Between the base plate and the lower deck of an indoor delivery robot, this part carries the right wheel's suspension and ties the two levels together. Datum is the robot's centre at floor level, right is −x, y rearward, in mm: the plate's top is at z = 108 with M6 threads at x = −91, y = ±68; the deck's underside is at z = 211 and takes M5 screws from above at x = −158, y = −90 and 68; and a suspension bar 19.5 thick hangs at x = −140, its top at z = 208, with M6 threads at y = −85 and 0, over which the deck has 13 mm holes for the screws' heads. A 12 mm roll bar crosses at y = −96, z = 135, the motor's lead must pass inward, an upright's screw head sits under the deck at (−150, 20), the wheel well begins at x = −111, and a sill can load the tyre, which the bar carries with its middle at x = −190, with 294 N upward and 180 N fore and aft; 1,500 a year.

The threads below lie inboard of the wheel well and the bar hangs outboard over it, so the natural section is a Z. It is 3 mm S235, laser-cut, bent twice and zinc plated.

The foot turns inward onto the plate, the web stands at the edge of the well, and the top flange reaches out between bar and deck. An upward load therefore goes straight through the flange into the deck. Even if the flange had to carry it alone, 294 N at the tyre, 79 mm from the web, gives 23,226/285 mm³ = 81 MPa over its 190 mm length, about a third of the steel's yield of 235 MPa.

That length also makes the web stiff against drive and braking forces. A window of 80 x 62 mm lets the motor's lead through. A slot open to the front, 16 mm high, clears the roll bar by 2 mm, so the bracket can slide on from behind after the running gear is joined. The top has holes for two pressed-in M5 nuts, and a 12 mm hole clears the upright's screw head.

The model, in build123d:

```python
"""Right bracket."""

import math
from build123d import *

PLATE_Z = 100
PLATE_T = 8
PLATE_TOP = PLATE_Z + PLATE_T
BAR_X = 140
CRANK = 70
CRANK_ANGLE = 30
CRANK_SPAN = 70
PIVOT_Z = 100
ROLL_D = 12
WEB_X, BRACKET_T, BRACKET_Y, BRACKET_FOOT_X, BRACKET_TOP_X = 108, 3, (-110, 80), 82, 168
FOOT_SCREWS, BAR_SCREW_YS, BRACKET_SCREWS = [(91, -68), (91, 68)], (-85, 0), [(158, -90), (158, 68)]
DECK_T = 3
LOWER_Z = 214
DECK_X = 140
PROFILE = 20
SIDE_AT = (DECK_X + PROFILE / 2, 20)
CLEAR = {3: 3.4, 4: 4.5, 5: 5.5, 6: 6.6}  # clearance holes
CLINCH = {4: (5.4, 7.9, 2), 5: (6.4, 8.7, 2)}  # clinch nuts: hole, body, height
UP = (0, 0, 1)
DOWN = (0, 0, -1)


def sin(a):
    return math.sin(math.radians(a))


def cos(a):
    return math.cos(math.radians(a))


def tan(a):
    return math.tan(math.radians(a))


def outline(points, plane=Plane.XY, radius=0):
    """A closed outline; a third number in a point rounds that corner, radius all others."""
    with BuildSketch(plane) as sketch:
        with BuildLine():
            Polyline(*[p[:2] for p in points], close=True)
        make_face()
        for p in points:
            if r := p[2] if len(p) > 2 else radius:
                fillet(sketch.vertices().sort_by_distance((p[0], p[1], 0))[0], r)
    return sketch.sketch


def across(points, x0=-300, x1=300, radius=0):
    """A (y, z) outline drawn out along x."""
    with BuildPart() as solid:
        extrude(outline(points, Plane.YZ.offset(x0), radius), x1 - x0, dir=(1, 0, 0))
    return solid.part


def peg(at, way, d, length, draft=0):
    """A round boss or bore from a point; with draft it widens on its way."""
    plane = Plane(at, z_dir=way)
    return Solid.make_cone(d / 2, d / 2 + length * tan(draft), length, plane) if draft else Solid.make_cylinder(d / 2, length, plane)


def folded(points, t, plane, width):
    """Sheet t thick to the left of a line of corners, bent with an inner radius of t; width lies evenly about the plane."""
    ways = [(Vector(b) - Vector(a)).normalized() for a, b in zip(points, points[1:])]
    near, far = [], []
    for p, u, v in zip(points, ways[:1] + ways, ways + ways[-1:]):
        turn, q = u.cross(v).Z, Vector(p) + Vector(-u.Y - v.Y, u.X + v.X) * t / (1 + u.dot(v))
        radii = (0, 0) if abs(turn) < 1e-6 else (2 * t, t) if turn > 0 else (t, 2 * t)
        near.append((*p, radii[0]))
        far.append((q.X, q.Y, radii[1]))
    with BuildPart() as solid:
        extrude(outline(near + far[::-1], plane), width / 2, both=True)
    return solid.part


def bores(points, d, z, depth, way=DOWN):
    """Upright holes at (x, y) points, from height z."""
    return [peg((p[0], p[1], z), way, d, depth) for p in points]


MOVING_PIVOTS = [(s * CRANK_SPAN / 2, PIVOT_Z) for s in (-1, 1)]  # y, z: front, rear
FIXED_PIVOTS = [(y - CRANK * cos(CRANK_ANGLE), z + CRANK * sin(CRANK_ANGLE)) for y, z in MOVING_PIVOTS]
LOWER_UNDER = LOWER_Z - DECK_T


def make_left_bracket():
    middle = Plane.XZ.offset(-sum(BRACKET_Y) / 2)
    with BuildPart() as bracket:
        add(folded([(BRACKET_TOP_X, LOWER_UNDER), (WEB_X, LOWER_UNDER), (WEB_X, PLATE_TOP + BRACKET_T), (BRACKET_FOOT_X, PLATE_TOP + BRACKET_T)], BRACKET_T, middle, BRACKET_Y[1] - BRACKET_Y[0]))
        add(across([(-48, 128), (32, 128), (32, 190), (-48, 190)], WEB_X, WEB_X + BRACKET_T, 14), mode=Mode.SUBTRACT)  # way for the motor's lead
        with BuildSketch(Plane.YZ.offset(WEB_X)):  # way for the roll bar
            with Locations((BRACKET_Y[0], FIXED_PIVOTS[0][1])):
                SlotCenterToCenter(2 * (FIXED_PIVOTS[0][0] - BRACKET_Y[0]), ROLL_D + 4)
        extrude(amount=BRACKET_T, mode=Mode.SUBTRACT)
        add(bores(FOOT_SCREWS, CLEAR[6], PLATE_TOP, BRACKET_T, UP), mode=Mode.SUBTRACT)
        for points, d in (([(BAR_X, y) for y in BAR_SCREW_YS], CLEAR[6]), (BRACKET_SCREWS, CLINCH[5][0]), ([SIDE_AT], 12)):
            add(bores(points, d, LOWER_UNDER, BRACKET_T), mode=Mode.SUBTRACT)
    return bracket.part


with BuildPart() as bracket:
    add(make_left_bracket())
    mirror(about=Plane.YZ, mode=Mode.REPLACE)

result = bracket.part
```
